A tablet holder on a wheelchair's tray slides up and down. This part is the fixed upright that guides it.

Datum: the tray's top face.

- Tray: aluminium, 4 mm thick, with a 6.6 mm hole on the part's axis. The part must come off with one hand tool.
- Sliding link: 20 mm high, with a 15 mm bore. Its underside travels from 41 to 77 mm above the datum. A screw tip presses on the part from the side to hold it.
- Load: a 50 N push on the tablet, taken at the top of the part in any direction.
- The rider's hands and sleeves touch it, so no sharp edges.
- Indoor use, wiped with cleaner. Five a year.

The link wants a smooth, straight round, so this is a turned rod of 6061-T6, anodised against handling and cleaner. Its diameter is 14.94 mm, which leaves 0.06 mm in the link's bore: free to slide, with little rock.

At its highest, the link's top is 97 mm above the tray. The rod is 118 mm long, so the link stays fully on it with 21 mm to spare.

The foot is flat and has an M6 thread, 17 mm deep. An M6 x 16 screw from below passes the 4 mm tray and holds 12 mm of thread, twice its diameter. A 50 N push at the top makes 5.9 N m, or 18 MPa in the rod.

The top edge has a 1 mm chamfer for hands and for starting the link. The foot has 0.5 mm, which keeps most of its face on the tray.

CAD program (build123d, mm):

```python
"""Main rod."""

import math
from build123d import *

SLIP = 0.03  # taken off the rod's radius, so the link's bore has twice this clearance across it
ROD_D = 15


def outline(points):
    """A polygon; a third number rounds that corner."""
    with BuildSketch() as sketch:
        with BuildLine():
            Polyline(*[p[:2] for p in points], close=True)
        make_face()
        for p in points:
            if len(p) > 2 and p[2]:
                fillet(sketch.vertices().sort_by_distance((*p[:2], 0))[0], p[2])
    return sketch.sketch


def chamfered(profile):
    """The (radius, z) corners of a turned section; a third number chamfers that corner."""
    out = []
    for k, p in enumerate(profile):
        if len(p) == 2:
            out.append(p)
            continue
        for q in (profile[k - 1], profile[(k + 1) % len(profile)]):
            f = p[2] / math.dist(p[:2], q[:2])
            out.append((p[0] + (q[0] - p[0]) * f, p[1] + (q[1] - p[1]) * f))
    return out


def turned(profile, mode=Mode.ADD):
    revolve(Plane.XZ * outline(chamfered(profile)), Axis.Z, mode=mode)


MAIN_ROD_SHAPE = [(3, 0), (ROD_D / 2 - SLIP, 0, 0.5), (ROD_D / 2 - SLIP, 118, 1), (0, 118), (0, 18.1), (3, 17)]

with BuildPart() as part:
    turned(MAIN_ROD_SHAPE)

result = part.part
```
